A vacuum glass lifter hangs from a crane hook by a short link: two 6 mm plates, 26 mm apart, joined at each end by an M16 bolt. Round the upper bolt goes a part on which the hook bears, 24 mm thick with a 44 mm throat. Round the lower bolt goes the same part, through a 32 mm eye in a 25 mm plate. Both must swing freely while the bolts are tight. Pane and lifter weigh about 255 kg and sway all day, outdoors, so the surface wears. 120 a year.

Without a spacer, tightening the bolt would pinch the hook or the eye, and its thread would do the rubbing. A sleeve 26 mm long takes the clamping and leaves 1 to 2 mm of side play. I turn it from C45, which wears better than structural steel, and zinc it. At 24.9 mm outside it gives a rounder seat than the bare bolt, yet lies loosely in the 32 mm eye, so the lifter finds its own hang. The bore is 16.5 mm for the M16 bolt. The load hardly matters: 2.5 kN in the middle of 32 mm makes 20 N m, about 16 MPa in the sleeve alone. Wear decides, and when a sleeve is worn, one bolt frees it. Small chamfers of 0.4 mm take the sharp edges off its ends.

CAD program (CadQuery, mm):

```python
"""Link sleeve."""

import cadquery as cq

LEAD_IN = 0.4
LINK_SLEEVE_D = 25
LINK_GAP = 26


def spacer(outside, bore, length):
    return (
        cq.Workplane("XY")
        .circle(outside / 2)
        .extrude(length)
        .faces("<Z or >Z")
        .edges()
        .chamfer(LEAD_IN)
        .cut(cq.Workplane("XY").circle(bore / 2).extrude(length))
    )


result = spacer(LINK_SLEEVE_D - 0.1, 16.5, LINK_GAP)
```
